The robot's two drive motors each get an encoder on the tail, and this part holds its circuit board over the magnet. Two a year. Datum: the motor's tail face, on its axis.

- The motor has a central boss, 10 mm across and 2.5 mm high, and two M2 threads 4 mm deep, 9.5 mm either side of the axis.
- Its solder terminals stand on the line square to those threads, with their inner faces 15.25 mm from the axis.
- A magnet disc 12 mm across turns at 4,700 rpm, with its end 6.5 mm above the datum.
- The board is round, 26 mm across and 1.6 mm thick, with holes over the two threads. Its sensors face the magnet, and its lower face belongs 9 mm above the datum. M2 × 14 screws come through it.

Keep fluff and loose wires off the magnet.

The board has to sit at a set height above a spinning magnet, with something closed around it. A ring with two screw posts does both. It is one constant outline, 9 mm high, so it prints in ABS standing on its seat, without supports. For two pieces nothing else is worth setting up.

The ring is 26 mm across, like the board, and clears the motor's terminals by 2.25 mm. Its wall is 1.6 mm.

The posts are 5.2 mm wide and grow inward from the ring around the screws. Their inner ends are 6.9 mm from the axis, 0.9 mm clear of the magnet. The 2.4 mm holes let M2 screws pass freely with 1.4 mm of wall around them. The screws go through board and posts and enter the motor by 3.4 mm, so they clamp everything at once.

CAD program (OpenSCAD, mm):

```openscad
// Encoder housing. A ring round the magnet, with two posts that carry the board.

$fn = 96;

eps = 0.01;

m2_hole = 2.2;
encoder_d = 26;
encoder_h = 9;
encoder_wall = 1.6;
encoder_screw_r = 9.5;
encoder_post = 5.2;
encoder_holes = [[0, -encoder_screw_r], [0, encoder_screw_r]];
sides = [-1, 1];  // toward -y, toward +y

// Upright slot, centred, with round ends
module slot(length, width) {
    hull()
        for (s = [-1, 1])
            translate([0, s * (length - width) / 2])
                circle(d = width);
}

module ring() {
    difference() {
        circle(d = encoder_d);
        circle(r = encoder_d / 2 - encoder_wall);
    }
}

module posts() {
    intersection() {
        for (s = sides)
            translate([0, s * (encoder_screw_r + encoder_post / 2)])
                slot(2 * encoder_post, encoder_post);
        circle(d = encoder_d);
    }
}

module housing() {
    difference() {
        linear_extrude(encoder_h)
            union() {
                ring();
                posts();
            }
        for (p = encoder_holes)
            translate([p[0], p[1], -eps])
                cylinder(r = m2_hole / 2 + 0.1, h = encoder_h + 2 * eps);
    }
}

housing();
```
